A cart-towing vehicle needs a cross beam on the floor of its 4 mm steel pan, between the lifting jacks and the drives, to stiffen the pan and to carry fittings whose feet all stand 48 mm above that floor. From the vehicle's centre line, positive to the left, it takes M6 threads on its own middle line for two deck posts at ±170 mm, a sensor bridge at ±60, a cable clamp at 26 and a service bracket at -104 and -124; a person's foot can put 800 N on one post. The pan is 392 mm wide inside, with 4 mm bend radii at its rails, the jacks begin 40 mm ahead of the beam's middle and the drives 38 mm behind, and we build 30 a year.

Everything on this beam bolts down from above, so I want a flat top with room for nuts beneath it. A channel with its open side down gives both, and welded to the pan it closes into a box. It is S235, 4 mm like the pan, laser-cut with two bends and powder coated with the frame.

At 64 mm wide it leaves 8 mm to the jacks and 6 to the drives. Under a post, 800 N on a top that spans 60 mm between the webs makes at most 12 N m. Over 60 mm of length, less the nut's hole, that is about 90 MPa, well inside S235.

The beam is 391.4 mm long, so 0.3 mm remains at each rail for the weld. The feet's corners are cut off by 4 mm to clear the pan's bends. Seven 8.7 mm holes take M6 clinch nuts, since 4 mm of tapped sheet would be a short thread for screws that are undone in service.

The part in build123d (millimetres):

```python
"""Jack beam."""

from build123d import *

WIDTH = 400
SIDES = (1, -1)
CLINCH = {4: (5.4, 7.9, 2), 5: (6.4, 8.7, 2), 6: (8.7, 11, 4)}  # hole, body, height


def pair(x, y=0):
    return [(s * x, y) for s in SIDES]


DECK_SCREW_X = 170
FLOOR_Z = 24
PAN_T = 4
PAN_R = 4
PAN_TOP = FLOOR_Z + PAN_T
WELD_GAP = 0.3
CROSS_Z = 76
CROSS_NOTCH = 4
CROSS_HALF_W = WIDTH / 2 - PAN_T - WELD_GAP
BEAM_Y, BEAM_W = 72, 64  # box beam between jacks and drives
INNER_NUT_X = 60
SERVICE_FEET = [(-104, BEAM_Y), (-124, BEAM_Y)]
P_CLIP_SCREW_X = 26


def bent(points, thickness, radius):
    """Section of a bent sheet: the points run along one face, and the metal lies to their left."""
    face = [Vector(p) for p in points]
    ways = [(b - a).normalized() for a, b in zip(face, face[1:])]
    lefts = [Vector(-w.Y, w.X) for w in ways]
    back = [p + (a + b) * thickness / (1 + a.dot(b)) for p, a, b in zip(face, lefts[:1] + lefts, lefts + lefts[-1:])]
    with BuildSketch() as section:
        Polygon(*face, *back[::-1], align=None)
        for k in range(1, len(face) - 1):
            outside, inside = (face[k], back[k]) if ways[k - 1].cross(ways[k]).Z > 0 else (back[k], face[k])
            fillet(section.vertices().sort_by_distance(outside)[0], radius + thickness)
            fillet(section.vertices().sort_by_distance(inside)[0], radius)
    return section.sketch


def cross_piece(points, holes):
    """A bent section from side to side of the pan, notched to clear its bends, with holes for clinch nuts on top."""
    with BuildPart() as member:
        extrude(Plane.YZ * bent(points, PAN_T, PAN_R), CROSS_HALF_W, both=True)
        feet = member.edges().filter_by(Axis.Y).group_by(Axis.Z)[0]
        chamfer(feet, CROSS_NOTCH)
        with Locations([(x, y, CROSS_Z - PAN_TOP) for x, y in holes]):
            Hole(CLINCH[6][0] / 2, PAN_T)
    return member.part


half, tall = BEAM_W / 2, CROSS_Z - PAN_TOP

result = cross_piece([(half, 0), (half, tall), (-half, tall), (-half, 0)], [*pair(INNER_NUT_X), (P_CLIP_SCREW_X, 0), *[(x, 0) for x, _ in SERVICE_FEET], *pair(DECK_SCREW_X)])
```
